This part clamps an ER32 collet in a wood router's spindle and, spinning with it, sucks up chips and throws them back towards the spindle.

Datum: the holder's mouth. Behind it are 16 mm of M40 x 1.5 right-hand thread, then a shoulder 50 mm across. The collet's nose has 30 degrees a side. Its edge is 33 mm across; closed by the full 1 mm, it is 32 across and 3.6 in front of the datum. Behind the edge come a rim up to 1 wide and a groove 3.6 wide, 29.2 at its root. The nut pulls the collet out by this groove, with up to 3.5 kN.

Tightening: 130 Nm, 20 kN of thrust, hook wrench 80/90 (9 mm hole, 6 deep). Speed: 18,000 rpm right-handed, balanced to G2.5. Chips: up to 8 mm. Room: 90 mm diameter, 45 long, 300 g. We need 1,500 a year.

Clamp and fan are one body, since a joint that slipped by microns would spoil the balance. Steel would weigh about 700 g, so it is aluminium 7075-T6, turned from bar and then milled on five axes.

The outside is 80 mm, which the wrench fits. Nine straight slots, 12 mm wide, pass the chips and trail behind the rotation; an unbroken rim ties the vanes together.

The collet's head can't close enough to pass a concentric lip that would still hold it. The lip's opening is therefore 32.8 mm and 1.4 mm off centre, which gives 1.5 mm of overlap. A crescent in the thread relief balances it, and three wrench holes at 120 degrees balance each other.

With the collet fully closed, the lip clears the holder's mouth by 0.4 mm, and a rear recess 57 mm across clears the shoulder. The thin lip takes the whole pull of a stuck collet, so that should be tried first.

The model, in build123d:

```python
"""Fan nut. The origin is the centre of its rear face, with z towards the bowl; the holder's mouth is at z = 20.1 with the collet fully closed."""

from math import radians, sqrt, tan
from build123d import *

OUTER_D = 80
HEIGHT = 40
EDGE = 0.5  # chamfer
BOWL_D = 67
BOWL_CHAMFER = 1.5
BOWL_WALL_Z = 38  # where the straight wall ends
BOWL_R = 11  # the sweep from wall to floor
FLOOR_Z = 30
HUB_D = 38
HUB_CHAMFER = 1  # the hub's whole height
OPENING_D = 27
OPENING_LAND = 3  # sets the collet deep enough to close its full 1 mm on a holder with 16 of thread
CONE_ANGLE = 30  # a side
CONE_D = 32.8  # ends just short of the edge of the collet's head
UNDERCUT_D = 33.4  # clears that head, 33 across
UNDERCUT_W = 1.3  # a head with a rim up to 1 wide turns freely in it
LIP_T = 1.2  # the lip stands in the collet's groove, 3.6 wide, and draws the collet out
LIP_OPENING_D = 32.8  # the head clicks through it under a thumb
LIP_OFFSET = 1.4  # the lip overlaps the head by 1.5, and by 1 with the collet fully closed
LIP_CHAMFER = 0.3  # leads the head in and out
CRESCENT_W = 1.5  # a cut in the relief, as far off centre the other way, balances the lip from right behind it
THREAD_D = 40
PITCH = 1.5
RELIEF_D = 40.6
RELIEF_W = 2 * PITCH
RECESS_DEPTH = 4.5
RECESS_D = 57  # clears the holder's shoulder and saves weight; its 45 degree wall sheds dust
PASSAGES = 9
SLOT_W = 12
SLOT_HEADING = -40
SLOT_LEAN = 15
SLOT_OFFSET = 8.5  # this, the ramp and the roofs are measured from the centre of the rear face
RAMP_SLOPE, RAMP_AT, RAMP_R = 50, 32.5, 3  # the slot's floor, which the chips slide along
ROOF_R = (3.5, 8)  # the corners of each roof
INLET = (75, 39, ROOF_R)  # from the bowl: slope, roof, corners
OUTLET = (0, 39, ROOF_R[::-1])  # from the outer wall
WRENCH_HOLES = 3  # in every third vane, so that they balance each other
WRENCH_D = 9
WRENCH_DEPTH = 6
WRENCH_Z = 6.5
WRENCH_ANGLE = -94
FLOOR_R = BOWL_D / 2 - sqrt(BOWL_R**2 - (FLOOR_Z + BOWL_R - BOWL_WALL_Z) ** 2)
HUB_Z = FLOOR_Z + HUB_CHAMFER
CONE_FRONT_Z = HUB_Z - OPENING_LAND
CONE_REAR_Z = CONE_FRONT_Z - (CONE_D - OPENING_D) / 2 / tan(radians(CONE_ANGLE))
LIP_D = LIP_OPENING_D - 2 * LIP_OFFSET
LIP_FRONT_Z = CONE_REAR_Z - UNDERCUT_W
LIP_Z = LIP_FRONT_Z - LIP_T
RELIEF_Z = LIP_Z - RELIEF_W
WRENCH = Plane(Rot(Z=WRENCH_ANGLE) * Pos(OUTER_D / 2, 0, WRENCH_Z) * Rot(Y=90))  # on the outer wall, facing out


def slot_plane(slope):
    """A section of the first slot, square to a line of that slope: x across the slot, y to its roof, z inward."""
    return Plane(Rot(Z=SLOT_HEADING) * Rot(Y=SLOT_LEAN) * Pos(SLOT_OFFSET, 0) * Rot(X=slope - 90) * Rot(Z=180))


def make_passage():
    """The air in one passage: inlet and outlet meet under the rim, and share one ramp as their floor."""
    with BuildPart() as passage:
        for slope, roof, radii in (INLET, OUTLET):
            with BuildSketch(slot_plane(slope)) as section:
                with Locations((0, roof)):
                    Rectangle(SLOT_W, OUTER_D, align=(Align.CENTER, Align.MAX))
                for side, radius in zip((1, -1), radii):
                    fillet(section.vertices().sort_by_distance((side * SLOT_W / 2, roof, 0))[0], radius)
            extrude(amount=OUTER_D, both=True)
        with BuildSketch(slot_plane(RAMP_SLOPE)), Locations((0, RAMP_AT)):
            RectangleRounded(SLOT_W, HEIGHT, RAMP_R, align=(Align.CENTER, Align.MIN))
        extrude(amount=HEIGHT, both=True, mode=Mode.INTERSECT)
    return passage.part


passage = make_passage()
with BuildPart() as nut:
    with BuildSketch(Plane.XZ):
        with BuildLine():
            Polyline(
                (FLOOR_R, FLOOR_Z), (HUB_D / 2, FLOOR_Z), (HUB_D / 2 - HUB_CHAMFER, HUB_Z),  # floor and hub
                (OPENING_D / 2, HUB_Z), (OPENING_D / 2, CONE_FRONT_Z), (CONE_D / 2, CONE_REAR_Z),  # cone
                (UNDERCUT_D / 2, CONE_REAR_Z), (UNDERCUT_D / 2, LIP_FRONT_Z),  # undercut
                (LIP_D / 2, LIP_FRONT_Z), (LIP_D / 2, LIP_Z),  # lip
                (RELIEF_D / 2, LIP_Z), (RELIEF_D / 2, RELIEF_Z),  # relief
                (THREAD_D / 2, RELIEF_Z), (THREAD_D / 2, RECESS_DEPTH),  # thread
                (RECESS_D / 2, RECESS_DEPTH), (RECESS_D / 2 + RECESS_DEPTH, 0),  # recess
                (OUTER_D / 2 - EDGE, 0), (OUTER_D / 2, EDGE),  # rear face
                (OUTER_D / 2, HEIGHT - EDGE), (OUTER_D / 2 - EDGE, HEIGHT),  # outer wall
                (BOWL_D / 2 + BOWL_CHAMFER, HEIGHT), (BOWL_D / 2, HEIGHT - BOWL_CHAMFER),  # rim
                (BOWL_D / 2, BOWL_WALL_Z),
            )
            RadiusArc((BOWL_D / 2, BOWL_WALL_Z), (FLOOR_R, FLOOR_Z), BOWL_R)
        make_face()
    revolve(axis=Axis.Z)

    # Off-centre opening of the lip, chamfered on both sides, and the crescent that balances it
    with BuildSketch(Plane.XZ.offset(-LIP_OFFSET)):
        land, mouth = LIP_OPENING_D / 2, LIP_OPENING_D / 2 + LIP_CHAMFER
        Polygon(
            (0, LIP_Z), (mouth, LIP_Z), (land, LIP_Z + LIP_CHAMFER),
            (land, LIP_FRONT_Z - LIP_CHAMFER), (mouth, LIP_FRONT_Z), (0, LIP_FRONT_Z), align=None,
        )
    revolve(axis=Axis((0, LIP_OFFSET, 0), (0, 0, 1)), mode=Mode.SUBTRACT)
    with BuildSketch(Plane.XY.offset(LIP_Z)), Locations((0, -LIP_OFFSET)):
        Circle(RELIEF_D / 2)
    extrude(amount=-CRESCENT_W, mode=Mode.SUBTRACT)

    # Passages
    with PolarLocations(0, PASSAGES):
        add(passage, mode=Mode.SUBTRACT)

    # Wrench holes
    with PolarLocations(0, WRENCH_HOLES), Locations(WRENCH):
        Hole(WRENCH_D / 2, WRENCH_DEPTH)

result = nut.part
```
